Inside a sumo robot, a battery and the circuit board above it need support from the deck. Datum: deck's top face under the wheel axis; front is -y, mm.

- Battery: 44 x 20, centred at y = -32, top at z = 11.2, inserted from below through a 45.8 x 22.5 deck opening. Foam pads, 1 thick, are squeezed to 0.75 in front, behind and above.
- Its leads and plugs rise at the right rear, x = -27.5 to -10, behind y = -28.
- Board: underside centre at (0, -36.2, 15.2), rear edge raised 8°; M2.5 screws at ±33.2 across and ±11 along it.
- Plugs hang 6 below the board, ahead of y = -44.8 and outside x = ±24.
- Deck holes for M2.5 screws from below: (±33.2, -47.1) and (±33.2, -25.3). M3 screw tips stand 0.6 proud at (±30, -32).
- The board warms its supports to 66 °C in a 25 °C hall, and to about 71 °C at 30 °C.
- 120 a year; no mould.

Four separate posts with slanted tops could turn under their screws, so posts and battery cradle are one piece. At 120 a year without a mould it is printed, in ASA, which keeps its shape up to about 90 °C, 19 °C above what the supports reach in a 30 °C hall. PETG is easier to print, but keeps its shape only up to about 70 °C; that covers a 25 °C hall, but at 30 °C the supports get about 1 °C too warm for it. ASA warps more as it cools, so it needs an enclosed printer.

The cradle is 44.8 x 21.5 mm inside and 12 mm high, which leaves 0.75 mm for each pad. Walls of 1.5 mm and a 1.2 mm roof end below the tilted board and clear of the hanging plugs. A 0.5 mm chamfer leads the battery in, and the right rear corner is cut away for its leads.

Wings 2 mm thick tie two posts to each side, with clearance holes over the M3 tips. The posts are 6.4 mm thick and cut off at 8°. Each has a 3.5 mm hole, 5 mm deep, at both ends for a brass insert, since screws would soon strip printed threads.

The model, in CadQuery:

```python
"""Board carrier, printed in ASA: the board warms it to about 71 °C."""

import cadquery as cq

PLATE = 2.28  # 13 gauge
M3_CLEAR = 3.4
BOARD_Y, BOARD_Z, BOARD_TILT = -36.2, 15.2, 8
BOARD = cq.Location((0, BOARD_Y, BOARD_Z), (BOARD_TILT, 0, 0))
POST_X = 33.2
POST_V = 11
BOARD_SCREWS = [(s * POST_X, v) for v in (-POST_V, POST_V) for s in (1, -1)]
BATTERY_L = 44
BATTERY_W = 20
BATTERY_H = 13.5
BATTERY_Y = -32
BATTERY_TOP = BATTERY_H - PLATE
PAD_FITTED = 0.75
CRADLE_L, CRADLE_W, CRADLE_H = BATTERY_L + 0.8, BATTERY_W + 2 * PAD_FITTED, BATTERY_TOP + PAD_FITTED  # inside
CRADLE_WALL, CRADLE_ROOF, CRADLE_R, CRADLE_LEAD_IN = 1.5, 1.2, 0.5, 0.5
BAY_R = 1.5
LEAD_GAP_X, LEAD_GAP_Y = (-27.5, -10), -28  # the pack's leads and plugs pass at its right rear corner
DOOR_SCREWS = [(s * 30, BATTERY_Y) for s in (1, -1)]
POST_D, INSERT_D, INSERT_L, WING_T = 6.4, 3.5, 4, 2
POST_FEET = [(BOARD * cq.Location((x, v, 0))).toTuple()[0][:2] for x, v in BOARD_SCREWS]


def both_sides(half):
    """A closed outline from its +x half."""
    return [*half, *((-x, y) for x, y in reversed(half))]


def rounded_block(length, width, height, radius):
    return (
        cq.Workplane("XY", origin=(0, BATTERY_Y, 0))
        .box(length, width, height, centered=(True, True, False))
        .edges("|Z")
        .fillet(radius)
    )


def lead_gap(rear, height):
    return (
        cq.Workplane("XY", origin=(LEAD_GAP_X[0], LEAD_GAP_Y, 0))
        .box(LEAD_GAP_X[1] - LEAD_GAP_X[0], rear - LEAD_GAP_Y, height, centered=False)
        .edges("|Z")
        .fillet(BAY_R)
    )


front, rear = (BATTERY_Y + s * (CRADLE_W / 2 + CRADLE_WALL) for s in (-1, 1))
front_post, rear_post = POST_FEET[0][1], POST_FEET[2][1]

above_board = cq.Workplane(cq.Plane(BOARD)).rect(4 * POST_X, 4 * POST_X).extrude(2 * BOARD_Z)
posts = (
    cq.Workplane("XY")
    .pushPoints(POST_FEET)
    .circle(POST_D / 2)
    .extrude(BOARD_Z + POST_V)
    .cut(above_board)
)

# a wing on each side ties two posts to the cradle
wings = (
    cq.Workplane("XY")
    .polyline(both_sides([
        (CRADLE_L / 2, front),
        (POST_X, front_post),
        (POST_X + WING_T, front_post),
        (POST_X + WING_T, rear_post),
        (POST_X, rear_post),
        (CRADLE_L / 2, rear),
    ]))
    .close()
    .extrude(WING_T)
)

cradle = rounded_block(
    CRADLE_L + 2 * CRADLE_WALL, CRADLE_W + 2 * CRADLE_WALL, CRADLE_H + CRADLE_ROOF, CRADLE_R + CRADLE_WALL
)
mouth = cq.selectors.BoxSelector(
    (-CRADLE_L / 2 - 0.1, BATTERY_Y - CRADLE_W / 2 - 0.1, -0.1),
    (CRADLE_L / 2 + 0.1, BATTERY_Y + CRADLE_W / 2 + 0.1, 0.1),
    boundingbox=True,
)
carrier = (
    wings.union(posts)
    .union(cradle)
    .cut(rounded_block(CRADLE_L, CRADLE_W, CRADLE_H, CRADLE_R))
    .faces("<Z")
    .edges(mouth)
    .chamfer(CRADLE_LEAD_IN)
    .cut(lead_gap(rear + BAY_R, CRADLE_H + CRADLE_ROOF))
)

door_holes = cq.Workplane("XY").pushPoints(DOOR_SCREWS).circle(M3_CLEAR / 2).extrude(WING_T)
foot_inserts = cq.Workplane("XY").pushPoints(POST_FEET).circle(INSERT_D / 2).extrude(INSERT_L + 1)
board_inserts = (
    cq.Workplane(cq.Plane(BOARD)).pushPoints(BOARD_SCREWS).circle(INSERT_D / 2).extrude(-(INSERT_L + 1))
)

result = carrier.cut(door_holes).cut(foot_inserts).cut(board_inserts)
```
